One power transistor on our main board loses 3 W. Keep its mounting face within 40 K of the air around it, even if the fan is slow. Production is 4,000 a year.

Datum: the board's top face is z 0; the transistor's mounting plane is x 0, with the transistor on the +x side; y runs along the board with the fan's air.

- The TO-247 package covers y 2 to 18, z 8 to 29. Its fixing hole is at y 10, z 23, and a 0.3 mm insulating pad goes behind it.
- Its pins enter the board at x 2.7. At board level, keep metal at least 5 mm from their centres.
- The board has 3.2 mm holes at x -12, y ±18, for fixing from below.
- Free space: 25 mm behind the mounting plane, 60 mm along y, 45 mm high.

Air along y and a constant section along y go together, so this is a length of extruded 6063 aluminium, sawn at 50 mm.

The section is an upright spine 4.5 mm thick and 36 high, with a foot and four fins reaching 20 mm back. The fins are 2.2 mm thick. The gaps are 5.7 wide and 15.5 deep, under three widths, which keeps the extrusion die's tongues sturdy.

That gives about 10,000 mm² of surface. At 10 W/m²K, which takes a slow draught, 3 W raises it by about 30 K; this is to be tested with the fan slowed.

The transistor's M3 hole goes through the spine and comes out in a gap between two fins, so drill and tap run clear. Two more M3 holes go through the foot. At 4.5 mm, both walls give nine turns of thread.

The spine's lower front corner is cut back, 3 mm at the board and running out 6 mm up. This puts the metal 5.7 mm from the pins' centres at board level.

The model, in OpenSCAD:

```openscad
// Heat sink.

$fn = 96;

SINK_L = 50;
SINK_H = 36;
SINK_W = 20;
SINK_BASE = 4.5;
SINK_FIN = 2.2;
SINK_FINS = 4;
SINK_HOLES = [[-12, -18], [-12, 18]];
SINK_HEEL = [3, 6];  // the heel is cut back, at board level 5.7 from the centres of the transistor's pins
FET_Y = 10;
FET_HOLE = 23;
eps = 0.01;

// The extruded section in x and z: a spine with a foot and fins.
module sink_section() {
    pitch = (SINK_H - SINK_BASE) / SINK_FINS;
    polygon([
        [0, SINK_H],
        [0, SINK_HEEL[1]],
        [-SINK_HEEL[0], 0],
        [-SINK_W, 0],
        [-SINK_W, SINK_BASE],
        for (k = [0 : SINK_FINS - 1])
            let (low = SINK_BASE + k * pitch, high = SINK_BASE + (k + 1) * pitch)
                each [
                    [-SINK_BASE, low],
                    [-SINK_BASE, high - SINK_FIN],
                    [-SINK_W, high - SINK_FIN],
                    [-SINK_W, high]
                ]
    ]);
}

module sink() {
    difference() {
        rotate([90, 0, 0])
            linear_extrude(height = SINK_L, center = true)
                sink_section();
        for (p = SINK_HOLES)
            translate([p[0], p[1], -eps])
                cylinder(r = 1.5, h = SINK_BASE + 2 * eps);
        translate([-SINK_BASE - eps, FET_Y, FET_HOLE])
            rotate([90, 0, 90])
                cylinder(r = 1.5, h = SINK_BASE + 2 * eps);
    }
}

sink();
```
